In our pool robot a freely turning head sits over the pump. This part turns with the head, leads 45 l/min up into the impeller, and keeps the head from lifting off. Zero is the lower face of the head's collar, heights upward. The collar has four bosses for 2.9 mm screws at radius 25.5. Round it stands the fixed bearing ring, radius 30.8 to 33.2, its lower end at 0.3. The head's floor lies between 11.9 and 14.9 and has a 35.6 mm hole, which your part should fill flush with the top. The impeller is 40 mm across, and its blades start at 16.1. The shaft is 8 mm. Below, a fixed lid lies at -10.2, with a boss of radius 9.7 up to -4.4, and the water comes in over that lid from all sides. When someone lifts the robot by the head, 70 N pulls up 63.8 mm off the axis.

Two jobs meet here, a smooth inlet and a strong flange, and one ABS moulding does both. The neck has a 31 mm bore, so the water passes the shaft at about 1.1 m/s. Its foot is rounded with a 5.5 mm radius, as the flow comes in sideways. The neck's top fills the head's floor, 1.2 mm under the blades.

The flange is 68 mm across and 3 mm thick, and it reaches right under the bearing ring. Its underside stays 7.2 mm above the lid. That leaves 2π x 34 x 7.2 = 1,500 mm² for the water at the rim, twice the neck's own area. The tightest place is further in, between the edge of the lid's boss and the neck's rounded foot: 8 mm at a mean radius of 13 mm, or 2π x 13 x 8 = 650 mm². There the water runs at about 1.15 m/s, hardly faster than past the shaft.

In the off-centre lift, the worst screw takes 70/4 + 70 x 63.8 / (2 x 25.5) = 105 N. The ring pushes about 6.5 mm outside the screw. If 25 mm of flange shares that, less the hole, it sees about 20 MPa, half of what ABS stands. The mould parts at the flange's foot and at the neck's top, as the bore widens all the way down.

CAD program (CadQuery, mm):

```python
"""Funnel. Here z = 0 is the ground under the robot's wheels; the collar's lower face, the brief's zero, lies at z = 108.2."""

import cadquery as cq

RING_Z = (108.5, 120)
FUNNEL_R, EYE_R, BELL_R, FUNNEL_T, FUNNEL_FLANGE_T = 34, 15.5, 21, 2.2, 3
FUNNEL_SCREW_AT = 25.5
COLLAR_Z = RING_Z[0] - 0.3
CHANNEL_Z = RING_Z[1] + 0.1
CHANNEL_T = 3
MEDIUM = (2.9, 2.3, 3.2, 7)

# Leads the water into the impeller's eye. Its neck is centred in the channel's floor, and its flange is screwed against the collar
foot, top, neck = COLLAR_Z - FUNNEL_FLANGE_T, CHANNEL_Z + CHANNEL_T, EYE_R + FUNNEL_T
funnel = (
    cq.Workplane("XZ")
    .polyline([
        (EYE_R, top), (neck - 0.4, top), (neck, top - 0.6), (neck + 0.2, COLLAR_Z + 3),
        (BELL_R, COLLAR_Z), (FUNNEL_R - 0.1, COLLAR_Z), (FUNNEL_R, foot), (EYE_R + 0.3, foot),
    ])
    .close()
    .revolve(360, (0, 0, 0), (0, 1, 0))
    # the flange's upper rim
    .edges(cq.selectors.RadiusNthSelector(-2))
    .fillet(0.4)
    # the bell mouth
    .faces("<Z")
    .edges(cq.selectors.RadiusNthSelector(0))
    .fillet(BELL_R - EYE_R)
    # screw holes
    .faces("<Z")
    .workplane(origin=(0, 0, 0))
    .polarArray(FUNNEL_SCREW_AT, 0, 360, 4)
    .hole(MEDIUM[2])
)

result = funnel
```
